Two limit switches tell a valve's controller that the disc is fully shut or fully open. Each is tripped by its own cam on the drive shaft, which turns 90° between them and up to 3° beyond. One cam design should serve both ends: 800 a year, two per valve.

- Shaft: 7.99 mm, stainless. The cams sit side by side in 13.6 mm of its length, under switches 6.4 mm wide that also lie side by side.
- Switch: a lever with a 4.8 mm stainless roller. Its centre is 14.4 mm from the shaft's axis when released, and 16.2 mm when it trips, 10° from vertical on the motor's side. It must stay tripped through the last 3°.
- Setting: each cam is turned on the shaft and fixed at its own trip point, with a key from above. The switches block the key from 18° on the motor's side of vertical to 39° on the other side.

Clean air, up to 40 °C.

Each cam must trip its switch at a sharp, adjustable angle. The base radius is 12 mm, which puts the released roller at 14.4 mm. A lobe of 15 mm radius and 18 mm width rises from it. Its flank meets the roller at about 45° and lifts it 0.28 mm a degree, steep enough for a definite trip point. The lobe is symmetrical: one flank serves shut, the other open.

At 6.4 mm thick, two cams stacked on the shaft line up with the two switches.

An M3 set screw holds the cam. It runs through the lobe, where there is 11 mm of metal, so an 8 mm screw stays below the surface. The roller never climbs as far as its hole. The screw is 15° off the lobe's middle. On the centreline, the shut cam's screw would point 35° from vertical, behind the switch; now it points 50° away, and the open cam's 40° to the motor's side.

I mill it from 6061-T6 and leave it bare, as the switch load is light.

The part in FreeCAD (millimetres):

```python
"""Cam."""

import math

import FreeCAD as App
import Part
from FreeCAD import Vector

SHAFT_D = 8
CAM_D = 24
LOBE_R = 15
LOBE_W = 18
FOOT_R = 3
NOSE_R = 0.5
CAM_SCREW_ANGLE = 15
SWITCH_W = 6.4


def radial(z, r, angle=90):
    """The place of the outer end of a radial screw or pin."""
    turn = App.Placement(Vector(), App.Rotation(Vector(0, 0, 1), angle))
    return turn * App.Placement(Vector(r, 0, z), App.Rotation(Vector(0, 1, 0), 90))


def arc(centre, r, start, end):
    """The shorter arc from start to end."""
    middle = centre + ((start - centre) + (end - centre)).normalize() * r
    return Part.Arc(start, middle, end).toShape()


def lobe():
    cam_r = CAM_D / 2
    edges = []
    feet = []
    noses = []
    for side in (1, -1):
        # the foot rounds the inner corner between the cam's circle and the flat
        y = LOBE_W / 2 + FOOT_R
        foot = Vector(math.sqrt((cam_r + FOOT_R) ** 2 - y ** 2), side * y, 0)
        foot_start = foot * (cam_r / (cam_r + FOOT_R))
        foot_end = Vector(foot.x, side * LOBE_W / 2, 0)

        # the nose rounds the outer corner between the flat and the lobe's circle
        y = LOBE_W / 2 - NOSE_R
        nose = Vector(math.sqrt((LOBE_R - NOSE_R) ** 2 - y ** 2), side * y, 0)
        nose_start = Vector(nose.x, side * LOBE_W / 2, 0)
        nose_end = nose * (LOBE_R / (LOBE_R - NOSE_R))

        edges += [
            arc(foot, FOOT_R, foot_start, foot_end),
            Part.LineSegment(foot_end, nose_start).toShape(),
            arc(nose, NOSE_R, nose_start, nose_end),
        ]
        feet.append(foot_start)
        noses.append(nose_end)

    edges.append(Part.Arc(noses[0], Vector(LOBE_R, 0, 0), noses[1]).toShape())
    edges.append(Part.Arc(feet[1], Vector(-cam_r, 0, 0), feet[0]).toShape())
    return Part.Face(Part.Wire(Part.sortEdges(edges)[0]))


cam = lobe().extrude(Vector(0, 0, SWITCH_W))  # as wide as a switch: two cams side by side match the two switches
cam = cam.cut(Part.makeCylinder(SHAFT_D / 2, SWITCH_W))

# the screw's hole runs from the shaft out past the lobe
screw = Part.makeCylinder(3 / 2, LOBE_R + 1, Vector(0, 0, -LOBE_R))
cam = cam.cut(screw.transformed(radial(SWITCH_W / 2, LOBE_R, CAM_SCREW_ANGLE).toMatrix()))

result = cam
Part.show(result)
```
